Holds a mower's blade motor and hangs it on two forks that raise and lower it. Datum: motor axis at the motor's mounting face, y rearward, z up.
- Motor: 52 mm across, 56 long, standing on z 0; pilot 17.9 × 2 downward; four M4 screws from below on an 18 mm radius at 45°, each with a 4.5 × 7 × 1 sealing washer under its head.
- A 10 × 18 × 5 shaft seal directly under the pilot.
- Fork pins: 6 mm, along x, fixed in this part at y −57, z 32 and z 56. The fork arms' inner faces are at x ±30.3.
- A blade shield is screwed on from below at z −12.5: four 3.5 mm screws, 23 mm radius, on the axes. It clamps a rubber bellows' flange, 53.6 mm bore, from 2 to 1.5 mm.
- Clear of: the bellows, inside radius 32, up to z 14.5; a 47 mm drum on a vertical axis at y −84.
- That is at the highest cut. At the lowest the cup hangs 30 mm deeper: the bellows then reaches z 44.5, the clamp ring on it z 47 (radius 50.5, and 57.7 at its four screws at 45°, whose heads reach z 49.4), and the chassis floor round them z 24.2.
- Load: 1.1 kg in all, times three for bumps.
- Wet grass below. 100,000 a year.

The hanging weight tips the cup on its pins. Three times 1.1 kg is 33 N, and 33 × 57 / 24 gives 78 N along each fork. With the weight itself, one pin carries 85 N, shared by two cheeks that are at least 3.3 mm thick there: 43 / (6 × 3.3) = 2 MPa in the holes. Glass-filled PA6 takes that easily and is stiff enough to keep the disc level.

The body is a round cup with 2.4 mm walls that opens upward, so the motor drops in. Its 3 mm floor has one 17.96 mm bore, which centres the pilot and grips the seal. Below the floor the wall runs on as a skirt, whose edge stops 1.5 mm above the shield's seat and so sets the squeeze on the bellows.

At the top a plate and two side webs reach forward to cheeks that are 4 mm thick at the top. They stand outside the drum and inside the fork arms. At the lowest cut the cheeks end 1.3 mm above the chassis floor, and the webs pass 3 mm over the clamp ring. The pin holes are 5.95 mm, so the pins stay put here. The mould parts at the cup's mouth, and core pins form these holes.

The model, in CadQuery:

```python
"""Motor cup. x and y start at the motor's axis, z at the ground with the cut at 60 mm: the motor's mounting face, z 0 in the brief, is at z 95 here."""

import math
import cadquery as cq

WALL = 3  # floor and top plate
MID = 3.5


def polar(r, angle):
    return (r * math.cos(math.radians(angle)), r * math.sin(math.radians(angle)))


def tan(angle):
    return math.tan(math.radians(angle))


CUTTER = (-74, -188)
CUT_HEIGHTS = (60, 50, 40, 30)
CUT_Z = CUT_HEIGHTS[0]
SHIELD_SEAT = 82.5
MOTOR_Z = 95
CUP_TOP = 158
SHIELD_SCREWS = [polar(23, 90 * k) for k in range(4)]
MOTOR_SCREWS = [polar(18, 45 + 90 * k) for k in range(4)]
FLANGE_GAP = 1.5
FORK_GAP = 24
FORK_PIN_Y = -245
FORK_PIVOT_Z = 112
CUT_MIDDLE = sum(CUT_HEIGHTS) / len(CUT_HEIGHTS)
FORK_PIN_Z = FORK_PIVOT_Z + CUT_Z - CUT_MIDDLE
CHEEK = (26, 30)  # inner and outer face from the cutter's axis
FORK_PIN_SEAT = 5.95


def pad(x, y, w, h, z0, z1, draft):
    """A rectangle at z0, drawn to z1 and narrowing by the draft."""
    inset = abs(z1 - z0) * tan(draft)
    return (
        cq.Workplane("XY", origin=(x, y, z0))
        .rect(w, h)
        .workplane(offset=z1 - z0)
        .rect(w - 2 * inset, h - 2 * inset)
        .loft(ruled=True)
    )


def turned(profile):
    """A profile (r, z) revolved about the z axis."""
    return cq.Workplane("XZ").polyline(profile).close().revolve(360, (0, 0, 0), (0, 1, 0))


def repeat(shape, places):
    return cq.Workplane("XY").pushPoints(places).eachpoint(lambda loc: shape.val().moved(loc))


CUP_FLOOR = MOTOR_Z - WALL

reach, cheeks = FORK_PIN_Y - CUTTER[1], [sum(CHEEK) / 2 * s for s in (-1, 1)]
(inner, outer), plate = CHEEK, CUP_TOP - WALL

cup = (
    turned([
        (0, CUP_TOP),
        (29.6, CUP_TOP),
        (28.8, SHIELD_SEAT + FLANGE_GAP),
        (26.4, SHIELD_SEAT + FLANGE_GAP),
        (26.2, CUP_FLOOR),
        (11.4, CUP_FLOOR),
        (11.3, CUP_FLOOR - 4),
        (0, CUP_FLOOR - 4),
    ])
    .edges("%CIRCLE")
    .edges(">>Z[-2]")
    .fillet(1.3)
)

# round between the cup and the top plate, ending inside the cheeks
collar = (
    cup.union(cq.Workplane("XY", origin=(0, 0, plate)).circle(33).extrude(WALL))
    .edges(cq.selectors.BoxSelector((-40, -40, plate - 0.1), (40, 40, plate + 0.1)))
    .edges(cq.selectors.RadiusNthSelector(0))
    .fillet(WALL / 2)
    .intersect(cq.Workplane("XY").box(56, 40, 10).translate((0, -25, CUP_TOP - 5)))
)
cup = cup.union(collar)

# top plate and cheeks
left = [
    (inner + 0.2, plate),
    (inner + 0.35, CUP_TOP - 13),
    (outer - 0.35, CUP_TOP - 13),
    (outer - 0.2, CUP_TOP),
]
cup = cup.union(
    cq.Workplane("XZ", origin=(0, -3, 0))
    .polyline(left + [(-x, z) for x, z in reversed(left)])
    .close()
    .extrude(-reach - 5 - 3)
    .edges("|Y")
    .edges(">>Z[-2]")
    .fillet(WALL / 2)
)
for x in cheeks:
    cup = cup.union(pad(x, reach, 4, 16, CUP_TOP, FORK_PIN_Z - 6.5, 0.6))

# screw bosses of 2 d, cored down to the wall that they stand on
sunk = CUP_FLOOR + 0.8
boss_r = MID + 0.1
boss = turned([
    (0, SHIELD_SEAT),
    (boss_r, SHIELD_SEAT),
    (boss_r + (sunk - SHIELD_SEAT) * tan(0.6), sunk),
    (0, sunk),
])
# cored holes of 0.8 d with a lead-in, for thread-forming screws
pilot_r = 0.4 * MID
pilot = turned([
    (0, SHIELD_SEAT),
    (pilot_r + 0.4, SHIELD_SEAT),
    (pilot_r, SHIELD_SEAT + 0.5),
    (pilot_r - (CUP_FLOOR - SHIELD_SEAT) * tan(0.6), CUP_FLOOR),
    (0, CUP_FLOOR),
])
cup = cup.union(repeat(boss, SHIELD_SCREWS)).cut(repeat(pilot, SHIELD_SCREWS))

# motor's room
cup = cup.cut(
    turned([(0, CUP_TOP), (27.2, CUP_TOP), (26.4, MOTOR_Z), (0, MOTOR_Z)])
    .edges("<Z")
    .fillet(1.3)
)
# motor's pilot and 10 x 18 x 5 lip seal
cup = cup.cut(
    cq.Workplane("XY", origin=(0, 0, CUP_FLOOR - 4)).circle(17.96 / 2).extrude(WALL + 4)
)
cup = cup.cut(
    cq.Workplane("XY", origin=(0, 0, CUP_FLOOR))
    .pushPoints(MOTOR_SCREWS)
    .circle(4.4 / 2)
    .extrude(WALL)
)

# fork pins, through the cheek on either side
cup = cup.cut(
    cq.Workplane("YZ")
    .pushPoints([(reach, FORK_PIN_Z + up) for up in (0, FORK_GAP)])
    .circle(FORK_PIN_SEAT / 2)
    .extrude(outer + 5, both=True)
)

result = cup
```
